A hardened, lacquered shaft turns at up to 800 rpm in this fixed sleeve and distributes dry air at 6.9 bar. All distances in mm run back from the sleeve's front end, which stops on a ledge and backs a 28 mm bearing's outer ring. The aluminium housing's bore is 30, and another bearing begins at 45.5. The bare journal is 15.92 to 14 back and 18.92 behind that, where its lacquer adds 0.04, with PTFE seal rings at 4.5 and 41; it enters from behind.

Angles run anticlockwise, seen from the front. Housing ports meet the sleeve at 12 and 37, at 30°. Cylinder drillings meet it at 24, at 90, 210 and 330°, and the journal's lands there are 8 wide. A hollow 4 mm pin at 42, at 270°, reaches to 13.8 from the axis; it must fix the angle and carry off air that passes the seal rings. We need 600 a year.

Phosphor bronze is the partner for a hard shaft that may touch while its film beds in. The sleeve is turned from tube, honed inside, and ground outside true to the bore.

Its outside is 30.03 mm, so a shrink fit both holds it and seals round its five holes. Warming the housing by 80 °C opens the bore by about 0.06 mm, enough to slide it in.

The cylinder holes are 7 mm, 1 mm less than the lands, so supply can't cross to exhaust. Two cones close the seal rings as the shaft enters. The front bore is only 16 mm, so the front ring slides over no port.

A groove 4.2 mm wide and 2.5 mm deep runs the full length. It slides over the pin and leads leakage to it, and a notch at the front joins it to a 23 mm recess beside the bearing. The groove still leaves 3 mm of wall over the 19 mm bore.

The model, in CadQuery:

```python
"""Valve sleeve: z runs forward along the axis, and the front end, from which the brief measures back, lies at z = 47."""

import math

import cadquery as cq

SMALL_BREAK = 0.2
BREAK = 0.3
CHAMFER = 0.5
CORNER_R = 0.4
NOSE_L = 43
SPIGOT_L = 12
FRONT_Z = NOSE_L + SPIGOT_L
CYLINDERS, FIRST_CYLINDER = 3, 90
CYLINDER_ANGLES = [FIRST_CYLINDER + k * 360 / CYLINDERS for k in range(CYLINDERS)]
PORT_ANGLE, PORT_A_Z, PORT_B_Z = 30, 35, 10
B6001 = (12, 28, 8, 15.5, 24.5)
FRONT_BEARING_Z = FRONT_Z - B6001[2]
SLEEVE_D, SLEEVE_Z0, SLEEVE_Z1 = 30, 2, FRONT_BEARING_Z  # the sleeve's end is the front bearing's shoulder
VALVE_Z = 23
VENT_ANGLE = 270
VENT_PIN = (4, 14, 0.5)  # light spring pin ISO 13337: diameter, length, wall; it keys the sleeve, and its bore vents the valve
VALVE_D = 19
NECK_D = 16  # the front valve ring's smaller bore, so that it slides over no port on its way in
SLEEVE_GRIP = 0.03
MOUTH_D, MOUTH_L, CONE_Z0, CONE_Z1 = 20.5, 2, 38, 41  # the two cones that close the valve rings
RECESS_D, RECESS_L = 23, 2
VALVE_HOLE_D, PORT_HOLE_D = 7, 5
VENT_W, VENT_DEPTH, VENT_NOTCH = 4.2, 2.5, 1.5
SLEEVE_OUTSIDE = [(SLEEVE_D + SLEEVE_GRIP, SLEEVE_Z1, CHAMFER), (SLEEVE_D + SLEEVE_GRIP, SLEEVE_Z0, BREAK)]
SLEEVE_INSIDE = [
    (MOUTH_D, SLEEVE_Z0), (VALVE_D, SLEEVE_Z0 + MOUTH_L), (VALVE_D, CONE_Z0), (NECK_D, CONE_Z1),
    (NECK_D, SLEEVE_Z1 - RECESS_L, SMALL_BREAK), (RECESS_D, SLEEVE_Z1 - RECESS_L, -CORNER_R), (RECESS_D, SLEEVE_Z1, SMALL_BREAK)]


def half_section(outline):
    """The sketch of a turned outline, to revolve about z."""
    points = [(d / 2, z) for d, z, *_ in outline]
    sketch = cq.Sketch().polygon(points + points[:1])
    for d, z, *edge in outline:
        if edge:
            corner = sketch.reset().vertices(cq.selectors.NearestToPointSelector((d / 2, z, 0)))
            sketch = corner.chamfer(edge[0]) if edge[0] > 0 else corner.fillet(-edge[0])
    return sketch.reset()


def radial(angle, r, z):
    """A workplane r from the shaft's axis, with its z pointing outward and its y to the rear."""
    c, s = math.cos(math.radians(angle)), math.sin(math.radians(angle))
    return cq.Workplane(cq.Plane(origin=(r * c, r * s, z), xDir=(s, -c, 0), normal=(c, s, 0)))


SLEEVE_HOLES = [*[(a, VALVE_Z, VALVE_HOLE_D) for a in CYLINDER_ANGLES], *[(PORT_ANGLE, z, PORT_HOLE_D) for z in (PORT_A_Z, PORT_B_Z)]]

sleeve = (
    cq.Workplane("XZ")
    .placeSketch(half_section(SLEEVE_OUTSIDE + SLEEVE_INSIDE))
    .revolve(360, (0, 0, 0), (0, 1, 0))
)
for angle, z, d in SLEEVE_HOLES:
    sleeve = sleeve.cut(radial(angle, 0, z).circle(d / 2).extrude(SLEEVE_D))

# The groove slides over the vent pin, which times the valve; it leads what passes the valve rings to that pin, clear of the bearings
sleeve = sleeve.cut(
    radial(VENT_ANGLE, SLEEVE_D / 2 - VENT_DEPTH, (SLEEVE_Z0 + SLEEVE_Z1) / 2)
    .rect(VENT_W, SLEEVE_Z1)
    .extrude(2 * VENT_DEPTH)
)
sleeve = sleeve.cut(
    radial(VENT_ANGLE, 0, SLEEVE_Z1 - VENT_NOTCH + VENT_PIN[0] / 2)
    .circle(VENT_PIN[0] / 2)
    .extrude(SLEEVE_D)
)

result = sleeve
```
